At each end of a row of three AA cells in a toy, one terminal takes the current to a soldered lead: 0.3 A running, 0.56 A at peaks. It sits on the bay's plastic end wall, 1.4 mm thick. Take the wall's top edge at its inner face as datum. The cell's axis lies 8.8 mm below it, and a 50.3 mm cell ends 2.3 mm in front of the wall. The bay's roof has its underside 1.3 mm below the datum. Along the wall the roof has a slot 7.6 mm wide that reaches about 1.6 mm into the bay; the terminal goes in there from above. At a plus end, two ribs 7.6 mm apart flank it. They reach 3.5 mm from the wall, so that only a cell's pip gets to the terminal; between them a lintel hangs 1.2 mm down from the roof, 2.5 mm from the wall. It has to stay put without screws when cells are changed. With two in each toy, 400,000 are needed a year.

One strip of phosphor bronze does three jobs: clip, spring and solder tag. The strip is 0.25 mm thick and 7 mm wide, so it passes the slot and the ribs. It is blanked, lanced, bent on a multi-slide machine and nickel plated.

The clip's jaws are 1.24 mm apart and grip the 1.4 mm wall. From there the strip runs 15.2 mm down the wall, folds back through 166° and rises to the cell. A second bend of 22° makes the touching point 8.2 mm below the wall's top, near the cell's axis. The fold is 1.5 mm thick and just goes through the slot. Then the leaf springs out and its tip catches under the roof, so the contact can't be pulled up while the bay is empty.

The touching point stands 3.2 mm from the wall, because AA cells may be as short as 49.2 mm. At 2.4 mm, with a like leaf at the other end, a 50.3 mm cell would press each leaf back by only 0.05 mm, and any cell under 50.2 mm would lie loose and leave the toy without current. At 3.2 mm a 50.3 mm cell presses each leaf back by 0.9 mm. A 49.2 mm cell is 1.1 mm shorter, which the two leaves share, so it still presses each by about 0.35 mm. This needs the same leaf at both ends of the cell: the designer of the contact at the other end is asked for one that also stands 3.2 mm out, with the same barb.

In the empty bay the tip clears the lintel and catches under the roof, and the ribs keep a reversed cell off the leaf. But a 50.3 mm cell presses the tip back by about twice as much as the touching point, from 2.3 mm to 0.5 mm from the wall. There the tip lies under the slot and catches nothing, just when the cell is pushed up into the bay and rubs the contact upward. So the clip's outer leg has a lanced barb, 3 mm wide. Its free edge points up and stands 0.2 mm in toward the wall: it slides on from above, and bites into the wall when the contact is pushed up. This is to be tested with the shortest and the longest cells, in contacts fitted through the slot, which squeezes the leaf to 1.6 mm on its way in.

The part in CadQuery (millimetres):

```python
"""End contact."""

import math
import cadquery as cq

STRIP, LEAF_W, CLIP_R, CLIP_LEG = 0.25, 7, 0.62, 4
LEAF = [(15.2, 166), (7.2, 22), (6.5, 0)]  # each run from the clip on, and the bend that follows it: down the wall, folded up to the cell, on to the bay's roof
LEAF_R = 0.5
BARB, BARB_W, BARB_Z, BARB_CUT = 0.2, 3, (-3.2, -2.2), 0.15  # how far it stands in toward the wall, its width, its root and free edge, and the cut round it


def step(a, length, angle):
    return (a[0] + length * math.cos(math.radians(angle)), a[1] + length * math.sin(math.radians(angle)))


outside = 2 * CLIP_R
runs = [(CLIP_LEG, 180, CLIP_R), *((length, -angle, LEAF_R) for length, angle in LEAF)]

# the strip's middle line: (point, heading) at the start, then at each run's end and its bend's middle and end
at, way = (outside + STRIP / 2, -CLIP_LEG), 90
line = [(at, way)]
for length, angle, inner in runs:
    at = step(at, length, way)
    line.append((at, way))
    if angle:
        turn = math.copysign(90, angle)
        centre = step(at, inner + STRIP / 2, way + turn)
        for t in (0.5, 1):
            heading = way + t * angle
            line.append((step(centre, inner + STRIP / 2, heading - turn), heading))
        at, way = line[-1]

# up one side of the strip and back down the other
left, right = ([step(p, STRIP / 2, heading + side) for p, heading in line] for side in (90, -90))
right.reverse()
profile = cq.Workplane("YZ", origin=(-LEAF_W / 2, 0, 0)).moveTo(*left[0])
for points in (left, right):
    if points is right:
        profile = profile.lineTo(*points[0])
    for k in range(1, len(points) - 1, 3):
        profile = profile.lineTo(*points[k]).threePointArc(points[k + 1], points[k + 2])
    profile = profile.lineTo(*points[-1])
strip = profile.close().extrude(LEAF_W)

# a barb lanced from the clip's outer leg; its free edge points up and bites when the contact is pushed up
root, tip = BARB_Z
window = (
    cq.Workplane("XY")
    .box(BARB_W + 2 * BARB_CUT, STRIP + 0.2, tip + BARB_CUT - root, centered=(True, False, False))
    .translate((0, outside - 0.1, root))
)
barb = (
    cq.Workplane("YZ")
    .polyline([(outside, root), (outside + STRIP, root), (outside + STRIP - BARB, tip), (outside - BARB, tip)])
    .close()
    .extrude(BARB_W / 2, both=True)
)

result = strip.cut(window).union(barb)
```
